A drone's belly skin is 1.5 mm ABS lying against an aluminium plate, and M4 button-head screws (head 7.6 mm) pass up through 9 mm holes in the skin to clamp the plate to 8 mm posts above it. We need the piece that goes between screw head and plate, so that the joint stays tight although the plastic creeps, and that also holds the skin up. It works outdoors in rain and vibration, and 600 are needed a year.

The screw's force has to bypass the ABS, so the piece is a small top hat with its spigot through the skin. The spigot is 8 mm across, like the post above, and 1.7 mm long, 0.2 mm more than the skin is thick. Metal then meets metal from screw head to post. A spigot of just 1.5 mm would have no length to spare: ABS sheet can be 0.1 mm over size, and there the brim would clamp the plastic first and the joint slacken as it creeps. At 1.7 mm the thickest skin still has 0.1 mm of play, and a skin of 1.5 mm a harmless 0.2 mm. With a 4.5 mm bore the spigot has 34 mm² of section, so an assumed 3 kN of screw force presses it with 87 MPa, which 6061-T6 bears easily.

The brim is 14 mm across and 1 mm thick. It laps the 9 mm hole by 2.5 mm all round and only carries the skin. The 0.5 mm gap round the spigot lets the plastic grow and shrink with heat.

It is turned from bar in one chucking, then tumbled and anodised against the weather.

CAD program (OpenSCAD, mm):

```openscad
// Shell collar. Its spigot takes the screw's force through the shell to the lower plate; its brim only carries the shell.

$fn = 96;

clear_m4 = 4.5;
shell_t = 1.5;
shell_play = 0.2;  // the sheet can be 0.1 over size, and the brim must not clamp it
spacer_d = 8;
hat_d = 14;
hat_t = 1;
eps = 0.01;

spigot_h = shell_t + shell_play;

difference() {
    union() {
        translate([0, 0, -hat_t])
            cylinder(d = hat_d, h = hat_t);
        translate([0, 0, -hat_t])
            cylinder(d = spacer_d, h = hat_t + spigot_h);
    }
    translate([0, 0, -hat_t - eps])
        cylinder(d = clear_m4, h = hat_t + spigot_h + 2 * eps);
}
```
